This is the fixed rail of a belt-driven lift. Axes: x along it from mid-length, y across, z from the pulleys' centre line towards the carriage.

- Pulley blocks close both ends at x ±125, each with four M4 screws at y ±18, z 17 and −19.
- Two 6 mm steel rods, held full length at y ±21, z 8. Rollers run on their outer sides, 46 mm apart.
- A 15 mm belt runs at z 15 to 17 and returns at z −15 to −17. Its clamp, 26 wide, travels with it down to z 9. The carriage's underside is at z 23.
- On the back, M5 threads: x −84 and −24 at y ±8; x 33 and 93 at y 0.
- On the +y flank, M3 threads for a sensor: x 75 and 95, z −20.5.
- Load: 2.5 kg; belt pull 125 N.
- 150 a year. Each machine needs 3 m more rail for the same rods and belt.

With the other rails, each machine uses about 3.2 m of this section, or some 485 m a year. That pays for an extrusion die, and the rod seats and belt channels then cost no machining. The alloy is 6063-T6, sawn to 250 mm, drilled and tapped.

The section is 44 mm wide, so it passes between the rollers, and 46 mm high. A channel 28 wide and 15 deep takes the belt and its clamp, and a closed hollow beneath takes the returning belt. The 3.5 mm web between them closes the box.

Each rod seat opens to the flank by only 5.7 mm, so a 6 mm rod cannot fall out, yet it stands 2 mm proud for the rollers. The die must make the seats 6.15 mm in diameter, so that the rods slide in from the end. The lips of the seats are then rolled down on them, which takes up the 0.15 mm of play. The program draws the seats after rolling, at 6.0 mm; a die cut to that size would not let the rods in.

The back is 7 mm thick, enough for M5 threads straight through it. Solid corners hold the M4 threads in the ends.

CAD program (OpenSCAD, mm):

```openscad
// Z profile, its rod seats drawn as they are after rolling.

$fn = 96;
eps = 0.01;

PITCH = [[3, 0.5], [4, 0.7]];
PROFILE_W = 44;
PROFILE_LOW = -25;
PROFILE_TOP = 21;
CHANNEL_W = 28;  // a slack clamp sinks to the floor and opens 4.85 for the 3.7 belt
CHANNEL_Z = 6;
WEB_Z = 2.5;
FLOOR_Z = -18;
ROD_D = 6;
ROD_Y = 21;
ROD_Z = 8;
BLOCK_SCREWS = 36;
SENSOR_HOLES = 20;
SENSOR_X = 85;
SENSOR_Z = 20.5;
BEAM_Z = 1083;
HEAD_SCREWS = [16, 60];
Z_LENGTH = 250;
Z_MID = 1137;
ARM_SCREWS = [1170, 1230];

// Four points, a by b apart.
function square_points(a, b, at = [0, 0]) =
    [for (i = [-1, 1], j = [-1, 1]) at + [i * a / 2, j * b / 2]];

// Holes from the XY plane, down along -z.
module holes(points, d, depth) {
    for (p = points)
        translate([p[0], p[1], -depth])
            cylinder(d = d, h = depth + eps);
}

module blind_taps(points, m, depth) {
    pitch = lookup(m, PITCH);
    holes(points, m, depth);
    holes(points, m - pitch, depth + 3 * pitch);
}

module rounded_rectangle(w, h, r) {
    offset(r = r)
        square([w - 2 * r, h - 2 * r], center = true);
}

module profile_section(seat = ROD_D) {
    difference() {
        translate([0, (PROFILE_LOW + PROFILE_TOP) / 2])
            rounded_rectangle(PROFILE_W, PROFILE_TOP - PROFILE_LOW, 1);
        translate([0, PROFILE_TOP])
            rounded_rectangle(CHANNEL_W, 2 * (PROFILE_TOP - CHANNEL_Z), 1);
        translate([0, (FLOOR_Z + WEB_Z) / 2])
            rounded_rectangle(CHANNEL_W, WEB_Z - FLOOR_Z, 2);
        for (side = [-1, 1]) {
            translate([side * ROD_Y, ROD_Z])
                circle(d = seat);
            translate([side * PROFILE_W / 2, -9])
                rounded_rectangle(8, 9, 1);
        }
    }
}

block_screws = square_points(BLOCK_SCREWS, BLOCK_SCREWS, [0, -1]);
sensor_screws = [for (side = [-1, 1]) [SENSOR_X + side * SENSOR_HOLES / 2, SENSOR_Z]];
sole_screws = concat(
    square_points(HEAD_SCREWS[1], HEAD_SCREWS[0], [BEAM_Z - Z_MID, 0]),
    [for (z = ARM_SCREWS) [z - Z_MID, 0]]
);

module profile() {
    difference() {
        rotate([90, 0, 90])
            linear_extrude(height = Z_LENGTH, center = true)
                profile_section();

        // ends
        for (end = [-1, 1])
            translate([end * Z_LENGTH / 2, 0, 0])
                rotate([90, 0, end * 90])
                    blind_taps(block_screws, 4, 11);

        // sole
        translate([0, 0, PROFILE_LOW])
            rotate([180, 0, 0])
                holes(sole_screws, 5, FLOOR_Z - PROFILE_LOW + eps);

        // flank
        translate([0, PROFILE_W / 2, 0])
            rotate([-90, 0, 0])
                blind_taps(sensor_screws, 3, 7);
    }
}

profile();
```
